We need the rear end of a servo motor's body, one per motor, 20,000 a year. Zero is the joint with the housing; distances run rearwards. Angles run anticlockwise from the right, seen from behind.

- Housing: spigot 126 mm, 6 mm long; four M5 threads on a 138 mm circle, every 90° from 59°
- Bearing 47 x 14, starting at 11.5, free to slide but not to creep round; a wave spring behind it works in 2 mm
- Windings and phase leads reach back to 21.2 between radii 39 and 53, and to 20.5 further out; beyond radius 56 there are only the leads, in the middle under the connector
- Position sensor: spigot 26 mm, face at 33.5, three M3 on a 36 mm circle at 90°, 200° and 340°
- Cover: 88 mm bore, seat at 30.5, four M4 on a 114 mm circle, one at the top, ear radius 4.5
- Power connector: 28 mm square, M3 holes 22.6 apart, 65 mm above the axis, centred at 21; four 2.4 mm leads, in a grommet for a 9 mm hole
- Earth lug, M4

The bearing brings 390 N across and 150 N of spring force. 105 °C, IP65.

So many seats on one piece call for a casting: A380, die-cast, with the die parting at the joint face. Joint recess, bearing bore and the sensor's 26 mm bore are turned in one chucking, which keeps them on one axis.

The bearing bore has 0.015 mm of play, so the ring can slide. A groove at 21.5 mm holds an O-ring that stops it creeping. The pocket ends at 27.5 mm, which gives the spring its 2 mm.

Inside, the floor lies at 26 mm or deeper and its ribs end at 23.5 and the cover's screw bosses, beyond radius 53, at 20.8, clear of the leads. These leave through a 9 mm hole in the connector's pad.

The pad runs on past the rear face and bridges the cover's top ear with a 2.5 mm shelf. Its front two threads lie over the sealed room, so they are blind, in bosses that reach forward to 7.2 mm on either side of the leads, beyond radius 56; the rear two, in the overhang, go through.

The model, in CadQuery:

```python
"""Rear shield. Z points rearwards from the joint with the housing; Y is up.

Sizes that end in _Z count from the motor's mounting face, which lies REAR_Z ahead of that joint.
"""

import cadquery as cq
from math import cos, hypot, radians, sin, sqrt, tan

STOCK = 0.5  # left on cast faces that are machined
DRAFT = 1
CORE_DRAFT = 2
ROOT_R = 0.8
LEAD_IN = 0.5
CLEARANCE_HOLE = {2: 2.4, 3: 3.4, 4: 4.5, 5: 5.5}
FRAME = 130
FRAME_R = FRAME / 2
FRONT_L = 16.5
HOUSING_L = 50
REAR_L = 29.5
SEAT_AT = 30.5  # the cover's seat on the rear shield
REAR_Z = FRONT_L + HOUSING_L
BLOCK_IN, BLOCK_OUT = 20, 42
BLOCK_MID = (BLOCK_IN + BLOCK_OUT) / 2
BLOCK_R = 0.9
BLOCK_ROOT_R = 1.5
GROOVES, GROOVE_PITCH, GROOVE_W, GROOVE_DEPTH = 4, 5, 3, 2.5
VOID = [(24.5, 60.4), (39, 60.4), (39, 52.5)]  # in the blocks that carry no screw
VOID_R = 1.4
TIE_CIRCLE, TIE_ANGLE = 138, 59
SPIGOT_D = 126
LEDGE_AT = 7.2  # where the rear shield's recess ends
GLAND_W = 2
ROOM_R = 60.5
INNER_RIB_W = 2.5
REAR_BEARING = 20, 47, 14  # 6204, sealed
REAR_BEARING_Z = 78
FLOAT_FIT = 0.015  # H7
CREEP_GLAND_D, CREEP_GLAND_AT = 49.5, 21.5  # an O-ring keeps the floating ring from creeping round in its bore
WAVE_GAP = 2
BAND_L = 10
LONG_BLOCK_IN, BLOCK_END_R = 18, 2.5
DRUM_RADII = 63.5, 62.5
REAR_FLOOR_AT, REAR_RIB_AT = 26, 23.5
VOID_WEB_AT = 16, 20  # the long blocks are cored from both ends
REAR_HUB_R, REAR_HUB_AT = 28.5, 11
BOSS_D, BOSS_AT = 88, 33.5  # centres the cover and carries the encoder
SEAT_R = 51
PILOT_BORE = 26  # centres the encoder
PAD_W, SHELF_T = 29, 2.5
PAD_THREAD_L, PAD_BOSS_W, LEG_THREAD_L = 6.5, 6, 9  # blind over the sealed room, through in the overhang
EAR_THREAD_L, EAR_BOSS_D, EAR_BOSS_AT = 6.1, 8.5, 20.8  # blind, since they lie outside the cover's O-ring
LEAD_HOLE, LEAD_HOLE_AT, LEAD_HOLE_L = 9, 17.2, 6
EARTH_R = 36
EARTH_ANGLE = 135
EARTH_AT = 23
COVER_PLAY = 0.1
EAR_CIRCLE = 114
EAR_R = 4.5
POWER_Z = 87.5
BASE_HOLES = 22.6
POST_CIRCLE = 36
POST_SPREAD = 110  # not 120, so that carrier and board go on one way only and keep their stored zero


def polar(r, angle):
    return r * cos(radians(angle)), r * sin(radians(angle))


def circle_of(d, count, start=0):
    """The centres of holes that are evenly spaced on a circle."""
    return [polar(d / 2, start + k * 360 / count) for k in range(count)]


def lean(depth, angle=DRAFT):
    return depth * tan(radians(angle))


TIE_HOLES = circle_of(TIE_CIRCLE, 4, TIE_ANGLE)
EAR_HOLES = circle_of(EAR_CIRCLE, 4)
POST_HOLES = [polar(POST_CIRCLE / 2, 90 + side * POST_SPREAD) for side in (0, 1, -1)]
EARTH_HOLE = polar(EARTH_R, EARTH_ANGLE)
BASE_CORNERS = [(sx * BASE_HOLES / 2, sy * BASE_HOLES / 2) for sx, sy in ((1, 1), (-1, 1), (-1, -1), (1, -1))]
POWER_AT = POWER_Z - REAR_Z


def level(z, x=0, y=0):
    """A workplane parallel to the joint face."""
    return cq.Workplane("XY", origin=(x, y, z))


def around(one, count=4):
    """Copies of a body, evenly spaced about the Z axis."""
    copies = one
    for k in range(1, count):
        copies = copies.union(one.rotate((0, 0, 0), (0, 0, 1), k * 360 / count))
    return copies


def turned(points, round_at=(), radius=1):
    """A section through the Z axis, from (r, z) points, revolved."""
    section = cq.Sketch().polygon([*points, points[0]])
    if round_at:
        corners = [points[k] for k in round_at]
        section = (
            section.vertices()
            .filter(lambda v: any(hypot(v.X - r, v.Y - z) < 0.01 for r, z in corners))
            .fillet(radius)
            .reset()
        )
    return cq.Workplane("XZ").placeSketch(section).revolve()


def bored(profile):
    """All that a bore with this profile takes away."""
    return turned([(0, profile[0][1]), *profile, (0, profile[-1][1])])


def faced(profile, beyond):
    """All that lies beyond a turned profile, up to that height."""
    return turned([*profile, (profile[-1][0], beyond), (profile[0][0], beyond)])


def rounded(width, height, radius):
    return cq.Sketch().rect(width, height).vertices().fillet(radius).reset()


def ribbed_outline():
    """The body's outline: a round, and two blocks on each side."""
    return (
        cq.Sketch()
        .circle(FRAME_R)
        .push([(0, BLOCK_MID), (0, -BLOCK_MID)])
        .rect(FRAME, BLOCK_OUT - BLOCK_IN)
        .reset()
        .push([(BLOCK_MID, 0), (-BLOCK_MID, 0)])
        .rect(BLOCK_OUT - BLOCK_IN, FRAME)
        .reset()
        .clean()
        .vertices()
        .filter(lambda v: min(abs(v.X), abs(v.Y)) > 1 and hypot(v.X, v.Y) < FRAME_R + 0.1)
        .fillet(BLOCK_ROOT_R)
        .reset()
        .vertices()
        .filter(lambda v: min(abs(v.X), abs(v.Y)) > 1 and max(abs(v.X), abs(v.Y)) > FRAME_R - 0.01)
        .fillet(BLOCK_R)
        .reset()
    )


def eared_outline(z):
    """The cover's seat: a round with four ears, drawn as one closed line."""
    root = sqrt(SEAT_R**2 - EAR_R**2)
    ear = EAR_CIRCLE / 2
    outline = level(z).moveTo(root, -EAR_R)
    for c, s in ((1, 0), (0, 1), (-1, 0), (0, -1)):

        def at(x, y):
            return c * x - s * y, s * x + c * y

        outline = (
            outline.lineTo(*at(ear, -EAR_R))
            .threePointArc(at(ear + EAR_R, 0), at(ear, EAR_R))
            .lineTo(*at(root, EAR_R))
            .threePointArc(at(*polar(SEAT_R, 45)), at(EAR_R, root))
        )
    return outline.close()


def voids(z, depth):
    """The hollows in the four blocks that carry no screw."""
    corners = [(-x, y) for x, y in VOID]
    one = cq.Sketch().polygon([*corners, corners[0]]).vertices().fillet(VOID_R).reset()
    return around(level(z).placeSketch(one).extrude(depth, taper=CORE_DRAFT))


WAVE_SEAT_AT = REAR_BEARING_Z + REAR_BEARING[2] + WAVE_GAP - REAR_Z
PAD_END_AT = POWER_AT + PAD_W / 2
PAD_BOSS_Y = FRAME_R - PAD_THREAD_L - PAD_BOSS_W / 2
REAR_BORE_R = (REAR_BEARING[1] + FLOAT_FIT) / 2
REAR_RECESS = [(SPIGOT_D / 2 + 0.4, 0), (SPIGOT_D / 2, 0.9), (SPIGOT_D / 2, LEDGE_AT), (PAD_BOSS_Y, LEDGE_AT)]
REAR_BORE = [(REAR_BORE_R + 1, REAR_HUB_AT - LEAD_IN), (REAR_BORE_R, REAR_HUB_AT + LEAD_IN), (REAR_BORE_R, WAVE_SEAT_AT),
             (PILOT_BORE / 2, WAVE_SEAT_AT), (PILOT_BORE / 2, BOSS_AT + 1)]
BOSS_R = (BOSS_D - COVER_PLAY) / 2


def rear_casting():
    """The rear shield as it leaves the die, which parts at the joint face."""
    casting = level(-STOCK).placeSketch(ribbed_outline()).extrude(BAND_L + STOCK, taper=DRAFT)
    drum = [(0, BAND_L), (DRUM_RADII[0], BAND_L), (DRUM_RADII[1], REAR_L), (0, REAR_L)]
    casting = casting.union(turned(drum, (2,), 1))

    # the four blocks without a screw run on to the rear face, and are grooved behind the band
    block_w = BLOCK_OUT - LONG_BLOCK_IN
    block = (
        level(-STOCK, FRAME_R - block_w / 2, BLOCK_OUT - block_w / 2)
        .placeSketch(rounded(block_w, block_w, BLOCK_R))
        .extrude(REAR_L + STOCK, taper=DRAFT)
    )
    casting = casting.union(around(block))
    end_x, end_z = FRAME_R - lean(REAR_L + STOCK) + 0.05, REAR_L + 0.05
    block_end = (
        cq.Workplane("XZ", origin=(end_x, 0, end_z))
        .rect(2 * BLOCK_END_R, 2 * BLOCK_END_R)
        .extrude(BLOCK_OUT + 1, both=True)
        .cut(
            cq.Workplane("XZ", origin=(end_x - BLOCK_END_R, 0, end_z - BLOCK_END_R))
            .circle(BLOCK_END_R)
            .extrude(BLOCK_OUT + 1, both=True)
        )
    )
    casting = casting.cut(around(block_end))
    grooves = (
        level(BAND_L, FRAME_R, BLOCK_MID)
        .rarray(1, GROOVE_PITCH, 1, GROOVES)
        .slot2D(2 * GROOVE_DEPTH, GROOVE_W - 0.6)
        .extrude(REAR_L - BAND_L, taper=-DRAFT)
    )
    casting = casting.cut(around(grooves))

    # pad for the power connector; it overhangs the rear face and bridges the cover's top ear
    casting = casting.union(
        level(-STOCK, 0, FRAME_R + 1 - 5).rect(PAD_W + 1, 10).extrude(PAD_END_AT + STOCK, taper=DRAFT)
    )
    casting = casting.cut(
        level(REAR_L, 0, FRAME_R - SHELF_T - 6)
        .placeSketch(rounded(2 * EAR_R + 5, 12, 3))
        .extrude(PAD_END_AT - REAR_L, taper=-DRAFT)
    )

    # seat and spigot for the cover
    casting = casting.union(eared_outline(REAR_L).extrude(SEAT_AT + STOCK - REAR_L, taper=CORE_DRAFT))
    casting = casting.union(
        level(SEAT_AT).circle(BOSS_R + STOCK + 0.1).extrude(BOSS_AT + STOCK - SEAT_AT, taper=CORE_DRAFT)
    )

    # room for the coil ends and leads, bearing hub, ribs and bosses
    cast_r, ledge, step_r = SPIGOT_D / 2 - STOCK, LEDGE_AT - STOCK, BOSS_R - 4
    room = [(0, -STOCK), (cast_r + 0.1, -STOCK), (cast_r - 0.2, ledge), (ROOM_R, ledge), (ROOM_R - 0.8, REAR_FLOOR_AT),
            (step_r, REAR_FLOOR_AT), (step_r - 2, REAR_L), (0, REAR_L)]
    casting = casting.cut(turned(room, (4, 5, 6), 1.5))
    hub = [(0, REAR_HUB_AT), (REAR_HUB_R - 0.7, REAR_HUB_AT), (REAR_HUB_R, REAR_L), (0, REAR_L)]
    casting = casting.union(turned(hub, (1,), 1))
    casting = casting.union(
        level(REAR_L - 0.5)
        .polarArray((REAR_HUB_R + ROOM_R) / 2, 0, 360, 8)
        .rect(ROOM_R - REAR_HUB_R + 3, INNER_RIB_W + 0.5)
        .extrude(REAR_RIB_AT - REAR_L + 0.5, taper=3)
    )
    casting = casting.union(
        level(REAR_FLOOR_AT + 1)
        .polarArray(EAR_CIRCLE / 2 + 0.3, 0, 360, 4)
        .slot2D(0.6 + EAR_BOSS_D, EAR_BOSS_D)
        .extrude(EAR_BOSS_AT - REAR_FLOOR_AT - 1, taper=3)
    )
    for x in (BASE_HOLES / 2, -BASE_HOLES / 2):
        casting = casting.union(
            level(ledge, x, PAD_BOSS_Y + (PAD_BOSS_W + 1) / 2)
            .placeSketch(rounded(PAD_BOSS_W, PAD_BOSS_W + 1, 2))
            .extrude(REAR_FLOOR_AT + 1 - ledge, taper=-1.5)
        )
    casting = casting.union(level(REAR_L, *EARTH_HOLE).circle(EAR_R).extrude(EARTH_AT - REAR_L, taper=3))
    casting = casting.union(
        level(REAR_L - 0.5)
        .polarArray((REAR_HUB_R + step_r) / 2, 0, 360, 8)
        .rect(step_r - REAR_HUB_R + 3, INNER_RIB_W + 0.5)
        .extrude(1)
    )

    def at_hub_root(edge):
        middle = edge.positionAt(0.5)
        return abs(edge.Center().z - REAR_L) < 0.01 and hypot(middle.x, middle.y) < REAR_HUB_R + 1

    casting = casting.edges().filter(at_hub_root).fillet(ROOT_R)
    casting = casting.cut(voids(-STOCK, VOID_WEB_AT[0] + STOCK))
    casting = casting.cut(voids(REAR_L, VOID_WEB_AT[1] - REAR_L))
    # the cored leads of the shield screws' holes
    casting = casting.cut(
        level(-STOCK)
        .pushPoints(TIE_HOLES)
        .circle(CLEARANCE_HOLE[5] / 2 - 0.3)
        .extrude(BAND_L + STOCK, taper=CORE_DRAFT)
    )
    core = [(REAR_BORE_R - 0.3, REAR_HUB_AT), (REAR_BORE_R - 0.8, WAVE_SEAT_AT - STOCK),
            (PILOT_BORE / 2 - 0.4, WAVE_SEAT_AT - STOCK), (PILOT_BORE / 2 - 0.7, BOSS_AT + STOCK)]
    return casting.cut(bored(core))


def top_face(z, x=0, height=FRAME_R):
    """The level face that a connector stands on, about the connector's middle."""
    return cq.Workplane(cq.Plane(origin=(x, height, z), xDir=(1, 0, 0), normal=(0, 1, 0)))


seat = [(SEAT_R + 2, SEAT_AT), (BOSS_R, SEAT_AT), (BOSS_R, BOSS_AT - LEAD_IN), (BOSS_R - LEAD_IN, BOSS_AT), (0, BOSS_AT)]
shield = (
    rear_casting()
    .cut(faced([(FRAME, 0), *REAR_RECESS], -FRAME))
    .cut(bored(REAR_BORE))
    .cut(level(CREEP_GLAND_AT - GLAND_W / 2).circle(CREEP_GLAND_D / 2).extrude(GLAND_W))
    .cut(faced(seat, FRAME))
    .cut(
        level(SEAT_AT)
        .polarArray((EAR_CIRCLE / 2 + SEAT_R) / 2, 0, 360, 4)
        .slot2D(EAR_CIRCLE / 2 - SEAT_R + 2 * EAR_R + 0.5, 2 * EAR_R + 0.5)
        .extrude(1)
    )
    .cut(top_face(POWER_AT).rect(2 * PAD_W, 2 * PAD_END_AT).extrude(2))
)
shield = (
    shield.copyWorkplane(level(BOSS_AT))
    .pushPoints(TIE_HOLES)
    .hole(CLEARANCE_HOLE[5], FRAME)
    .copyWorkplane(level(BOSS_AT))
    .pushPoints(EAR_HOLES)
    .hole(4, BOSS_AT - SEAT_AT + EAR_THREAD_L)
    .copyWorkplane(level(BOSS_AT))
    .pushPoints([EARTH_HOLE])
    .hole(4, BOSS_AT - EARTH_AT)
    .copyWorkplane(level(BOSS_AT))
    .pushPoints(POST_HOLES)
    .hole(3, BOSS_AT - WAVE_SEAT_AT)
    .copyWorkplane(top_face(POWER_AT))
    .pushPoints(BASE_CORNERS[:2])
    .hole(3, PAD_THREAD_L)
    .copyWorkplane(top_face(POWER_AT))
    .pushPoints(BASE_CORNERS[2:])
    .hole(3, LEG_THREAD_L)
    .copyWorkplane(top_face(LEAD_HOLE_AT))
    .pushPoints([(0, 0)])
    .hole(LEAD_HOLE, LEAD_HOLE_L)
)

result = shield
```
